A shaft-mounted gearbox can hang on the driven machine by a flange at its output. That flange is the part wanted here, 20,000 a year. All distances start at the middle of the gear wheel.

What it meets:
- Gearbox face at 53 mm: 75 mm spigot ending at 56 mm, and eight M8 threads, 14.5 mm deep, on a 90 mm circle, offset 22.5°. Not all need be used.
- Output shaft, 40 mm in diameter, ending at 60 mm; the machine's 25 mm shaft runs on through.
- Machine face at 116 mm: 115 mm spigot up to 5 mm high, four M10 bolts at 45° on a 150 mm circle, put in from the gearbox side. Flange diameter at most 200 mm.

What it bears:
- 223 Nm of reaction torque, and about 18 kg of gearbox and motor.
- Dust and splashes, up to 90 °C.

The two faces lie 63 mm apart and their bolt circles differ by 60 mm, so a bell joins them with little metal. Its wall is about 4 mm thick and widens toward the machine, which also lets it leave the die. The material is A380, die cast, then turned at both ends.

Four M8 screws are enough: at about 16 kN each and 0.1 friction they hold 4 x 16,000 x 0.1 x 0.045 = 288 Nm. They go in through the open mouth onto 14 mm spot-faced seats. The floor is 7.5 mm thick there, so a 20 mm screw reaches 12.5 mm into the gearbox. Eight ribs inside stiffen the corner between floor and wall, and the screws sit between them.

At the machine end the flange is 180 mm across with a 115 H8 recess, 6 mm deep. Its back is hollow, with full-depth bosses only at the four 11 mm holes.

CAD program (CadQuery, mm):

```python
"""Output flange."""

from math import cos, radians, sin, tan
import cadquery as cq

DRAFT, CORE_DRAFT, STOCK, WALL, CHAMFER = 1.5, 3, 0.5, 4.5, 0.5
CLEARANCE = {5: 5.5, 6: 6.6, 8: 9}
RIB_WIDTH = 3.5
FACE = 53
SPIGOT_R = 37.5
FACE_BOLT_R = 45
OUT_FACE, OUT_R, OUT_THICK, OUT_RECESS_R, OUT_RECESS = 116, 90, 11, 57.5, 6
OUT_BOLT_R, OUT_BOLT_D = 75, 11
BELL_FLOOR, BELL_R, BELL_MOUTH_R, BELL_RIBS, BELL_RIB_FOOT = 61, 53, 55, 8, 40.5
BELL_SEAT, BELL_SEAT_D = BELL_FLOOR - STOCK, 14


def polar(r, angle):
    return r * cos(radians(angle)), r * sin(radians(angle))


def bolt_circle(r, count, start=0.0):
    return [polar(r, start + 360 * k / count) for k in range(count)]


FACE_HOLES = bolt_circle(FACE_BOLT_R, 8, 22.5)
BELL_HOLES = FACE_HOLES[1::2]
OUT_HOLES = bolt_circle(OUT_BOLT_R, 4, 45)


def lean(depth, angle=DRAFT):
    """How far a drafted wall leans over its depth."""
    return depth * tan(radians(angle))


def rib_section(z, foot, width):
    """A trapezoid at height z that narrows from the bell wall to the rib's foot."""
    outer = BELL_MOUTH_R + 1.5
    top = width / 2 - (outer - foot) / tan(radians(85))
    points = [(-width / 2, -outer, z), (width / 2, -outer, z), (top, -foot, z), (-top, -foot, z)]
    return cq.Wire.makePolygon([cq.Vector(*p) for p in points], close=True)


def output_flange_casting():
    face, back, base, step = OUT_FACE + STOCK, OUT_FACE - OUT_THICK, FACE - STOCK, OUT_FACE - OUT_RECESS + STOCK
    corners = [
        (SPIGOT_R - 0.8, base), (BELL_R + 4, base), (BELL_MOUTH_R + 4, back - 3), (OUT_RECESS_R + 4, back + 1),
        (OUT_RECESS_R + WALL, step), (OUT_R - WALL - 0.5, step), (OUT_R - WALL, back), (OUT_R - lean(OUT_THICK), back),
        (OUT_R, face), (OUT_RECESS_R - 0.3, face), (OUT_RECESS_R - 0.7, step), (BELL_MOUTH_R, step),
        (BELL_R, BELL_FLOOR), (SPIGOT_R - 0.3, BELL_FLOOR),
    ]
    section = (
        cq.Sketch()
        .polygon(corners + corners[:1])
        .vertices(cq.selectors.NearestToPointSelector((OUT_RECESS_R + WALL, step, 0)))
        .fillet(1.5)
        .reset()
        .vertices(cq.selectors.NearestToPointSelector((OUT_R - WALL - 0.5, step, 0)))
        .fillet(1.5)
        .reset()
        .vertices(cq.selectors.NearestToPointSelector((BELL_R, BELL_FLOOR, 0)))
        .fillet(1.2)
        .reset()
    )
    casting = cq.Workplane("XZ").placeSketch(section).revolve(360, (0, 0, 0), (0, 1, 0))

    rib = cq.Workplane(obj=cq.Solid.makeLoft([
        rib_section(BELL_FLOOR - 0.5, BELL_RIB_FOOT, RIB_WIDTH + 3),
        rib_section(back + 1, BELL_MOUTH_R, RIB_WIDTH + 1),
    ], True))
    for k in range(BELL_RIBS):
        casting = casting.union(rib.rotate((0, 0, 0), (0, 0, 1), 360 * k / BELL_RIBS))

    # Bolt pads across the hollow back of the rim
    height = step - back
    for x, y in OUT_HOLES:
        pad = cq.Solid.makeCone(11, 11 + lean(height, CORE_DRAFT), height, cq.Vector(x, y, back + 0.5))
        casting = casting.union(cq.Workplane(obj=pad))
    return casting


envelope = (
    cq.Workplane("XY", origin=(0, 0, FACE))
    .circle(OUT_R + 1)
    .circle(SPIGOT_R)
    .extrude(OUT_FACE - FACE)
)
recess = cq.Workplane("XY", origin=(0, 0, OUT_FACE - OUT_RECESS)).circle(OUT_RECESS_R).extrude(OUT_RECESS)

flange = output_flange_casting().intersect(envelope).cut(recess)
flange = flange.faces(">Z").edges(cq.selectors.RadiusNthSelector(0)).chamfer(CHAMFER)
flange = flange.faces("<Z").edges(cq.selectors.RadiusNthSelector(0)).chamfer(CHAMFER)
flange = (
    flange.copyWorkplane(cq.Workplane("XY", origin=(0, 0, OUT_FACE)))
    .pushPoints(OUT_HOLES)
    .hole(OUT_BOLT_D)
    .pushPoints(BELL_HOLES)
    .cboreHole(CLEARANCE[8], BELL_SEAT_D, OUT_FACE - BELL_SEAT)  # for four M8 screws into the side face
)

result = flange
```
